- Last gear of a toy's drive: it turns the shaft that carries both cranks.
- Datum: the face of a 3.2 mm collar on that shaft; distances run away from it.
- The shaft has a knurled 2.2 mm seat up to 2.9 mm, then tapers to 2.0 mm at 3.2 mm. The gear comes on from that end and must not slip.
- A loose gear on the same shaft begins at 3.35 mm.
- Driving pinion: 10 teeth, module 0.4, 20°, shift +0.5, on an axis 11.0 mm away, between 1.65 and 3.6 mm. The wheel moulded on it, 9.25 mm in radius, begins at 3.6 mm.
- A fixed boss round the pinion's shaft comes within 8.9 mm of this axis and ends at 1.5 mm.
- Ratio 4.5 to 1. Torque 4.9 mN m running, 14.8 mN m at stall; 24 rpm.
- 200,000 a year.

The ratio gives 45 teeth, with a shift of −0.5 to suit the pinion. Their tip radius is 9.25 mm, so the toothed disc would hit the fixed boss if it sat against the collar. I make the disc 1.4 mm thick at the far end, 0.3 mm clear of the boss, and join it to the collar with a 4.8 mm hub. The whole gear is 3.2 mm long.

It is moulded in acetal, with the teeth in one mould half and a sprue on the flat side. The pinion's wheel runs 0.4 mm from that side, less the end play, and would rub on the sprue's stub if that stood on the flat. So the sprue sits in a dimple 2 mm wide and 0.4 mm deep, 5 mm from the axis. A stub of up to 0.4 mm stays below the flat side, and the disc is still 1.0 mm thick there.

The bore is 2.17 mm on the 2.2 mm seat. If 10 MPa of pressure remains after creep, friction at 0.2 holds 0.2 x 10 x π x 2.17 x 2.6 x 1.09 = 39 mN m over the 2.6 mm behind the bore's countersink, before the knurl adds its grip. That is well above stall.

CAD program (CadQuery, mm):

```python
"""Output gear. z = 0 is its flat side, 3.2 mm from the collar's face, and z runs toward the collar."""

import math
import cadquery as cq

DRAFT = 1.0
LEAD = 0.3  # lead-in chamfer
SHAFT_GRIP = 0.03  # a hub's bore is this much under the steel shaft
MODULE, PRESSURE_ANGLE, BACKLASH = 0.4, 20, 0.04  # backlash: taken off each gear
WHEEL_TEETH = 45
SHIFT = 0.5  # the pinion's; this gear has the opposite. Their contact ratio is 1.45, and 1.25 when bearing play lets the axes 0.08 mm apart
WHEEL_RADII = (8.3, 9.25)
OUTPUT_GEAR_T, OUTPUT_HUB_D, OUTPUT_HUB_L = 1.4, 4.8, 3.2
GEAR_SEAT_D = 2.2
DIMPLE_AT, DIMPLE_D, DIMPLE_DEEP = (5, 0), 2.0, 0.4  # keeps the sprue's stub below the flat side, clear of the pinion's wheel


def polar(length, angle):
    return length * math.cos(math.radians(angle)), length * math.sin(math.radians(angle))


def gear_section(teeth, shift, radii):
    """An involute gear's outline, with a tooth on +x."""
    root, tip = radii
    alpha = math.radians(PRESSURE_ANGLE)
    pitch = MODULE * teeth / 2
    base = pitch * math.cos(alpha)
    thick = MODULE * (math.pi / 2 + 2 * shift * math.tan(alpha)) - BACKLASH
    involute = lambda angle: math.tan(angle) - angle
    half = lambda r: math.degrees(thick / 2 / pitch + involute(alpha) - involute(math.acos(min(base / r, 1))))
    foot = max(base, root)
    outline = cq.Workplane("XY").moveTo(*polar(root, -half(root)))
    for k in range(teeth):
        middle, step = k * 360 / teeth, 360 / teeth
        rise, fall = ([polar(r, middle + side * half(r)) for r in (foot, (foot + tip) / 2, tip)] for side in (-1, 1))
        end, onward = polar(root, middle + half(root)), polar(root, middle + step - half(root))
        outline = (
            outline.lineTo(*rise[0])
            .threePointArc(rise[1], rise[2])
            .lineTo(*fall[2])
            .threePointArc(fall[1], fall[0])
            .lineTo(*end)
        )
        if k < teeth - 1:
            outline = outline.lineTo(*onward)
    return outline.close()


seat_d = GEAR_SEAT_D - SHAFT_GRIP

gear = (
    gear_section(WHEEL_TEETH, -SHIFT, WHEEL_RADII)
    .extrude(OUTPUT_GEAR_T)
    .faces(">Z")
    .workplane(origin=(0, 0, OUTPUT_GEAR_T))
    .circle(OUTPUT_HUB_D / 2)
    .extrude(OUTPUT_HUB_L - OUTPUT_GEAR_T)
    .faces(">Z")
    .edges()
    .chamfer(LEAD)
    .faces(">Z")
    .workplane(origin=(0, 0, OUTPUT_HUB_L))
    .cskHole(seat_d, seat_d + 2 * LEAD, 90)
)

dimple = cq.Workplane("XY").center(*DIMPLE_AT).circle(DIMPLE_D / 2).extrude(DIMPLE_DEEP, taper=DRAFT)

result = gear.cut(dimple)
```
